- Closes the opening in a breaker panel's front and carries two latches with key locks.
- Datum: centre of the opening, at the front face.
- Opening: 314 x 1,783 mm in 2.5 mm steel sheet. Shut, the door's face and back are level with the sheet's.
- Hinges: pins 169 mm right and 9 mm behind. Four steel leaves are welded to the door's back.
- Latches: centres 127 mm left, 351 mm above and below. Each body is 26 mm wide and runs from 15 mm below its centre to 42 above; its front flange is 30 x 90 mm, centred.
- Locks: 29 mm below each latch centre, a 16 mm barrel with two level flats 13.5 mm apart. It must not turn.
- Load: 100 N at the free edge when open.
- Indoors, painted, handled daily.
- 3,000 a year, at low cost.

Thickness is settled by the frame: 2.5 mm sheet, level on both sides. A flat DC01 door can then be the drop-out of the frame's own opening, so it costs no extra steel. The turret punch that parts it also makes the latch holes and rounds the corners to 2 mm.

It measures 309 x 1,778 mm, a gap of 2.5 mm all round. On the hinge side the rear edge swings at 15.9 mm from the pin, past the frame's corner at 15.0. A 1.5 mm gap would make them touch.

Each latch cut-out is 26.8 x 57.8 mm, 0.4 mm clear of the body for punching and paint, and the flange still covers its sides by 1.6 mm. The lock holes are double-D, 16.2 x 13.7 mm, so the flats stop the barrel turning. A web of 6.75 mm stays between the two holes, well over the sheet's thickness. A flat sheet this tall is springy at its free corners, which I accept for the cost.

The part in build123d (millimetres):

```python
"""Door, drawn lying on its back: x to the right, y up the door, z toward the user."""

from build123d import *

SHEET = 2.5  # about 12 gauge
DOOR_W, DOOR_H = 309, 1778
CORNER_R = 2  # on the corners that a hand meets
LATCH_X, LATCH_PITCH = -127, 702
POCKET_W = 22
POCKET_Y = (-13, 40)
LOCK_Y = -29
WALL = 2
PLAY = 0.2
BODY_W = POCKET_W + 2 * WALL
BODY_Y = (POCKET_Y[0] - WALL, POCKET_Y[1] + WALL)
CUT_PLAY = 0.4  # round the latch's body, for punching and paint
CUTOUT_W, CUTOUT_Y = BODY_W + 2 * CUT_PLAY, (BODY_Y[0] - CUT_PLAY, BODY_Y[1] + CUT_PLAY)
LOCK_D = 16
LOCK_FLATS = 13.5
LOCK_HOLE_D, LOCK_HOLE_FLATS = LOCK_D + PLAY, LOCK_FLATS + PLAY


def spaced(count, pitch):
    return [(k - (count - 1) / 2) * pitch for k in range(count)]


LATCH_ZS = spaced(2, LATCH_PITCH)


def span(size, middle=0):
    return middle - size / 2, middle + size / 2


def patch(xs, ys, radius=0):
    """A rectangle between two x and two y."""
    with BuildSketch() as sketch:
        with Locations((xs[0], ys[0])):
            Rectangle(xs[1] - xs[0], ys[1] - ys[0], align=Align.MIN)
        if radius:
            fillet(sketch.vertices(), radius)
    return sketch.sketch


def disc(diameter, flats=0):
    """A circle, or with flats a double-D."""
    with BuildSketch() as sketch:
        Circle(diameter / 2)
        if flats:
            Rectangle(2 * diameter, flats, mode=Mode.INTERSECT)
    return sketch.sketch


with BuildPart() as door:
    with BuildSketch():
        RectangleRounded(DOOR_W, DOOR_H, CORNER_R)
        for z in LATCH_ZS:
            add(patch(span(CUTOUT_W, LATCH_X), (z + CUTOUT_Y[0], z + CUTOUT_Y[1])), mode=Mode.SUBTRACT)
            with Locations((LATCH_X, z + LOCK_Y)):
                add(disc(LOCK_HOLE_D, LOCK_HOLE_FLATS), mode=Mode.SUBTRACT)
    extrude(amount=-SHEET)

result = door.part
```
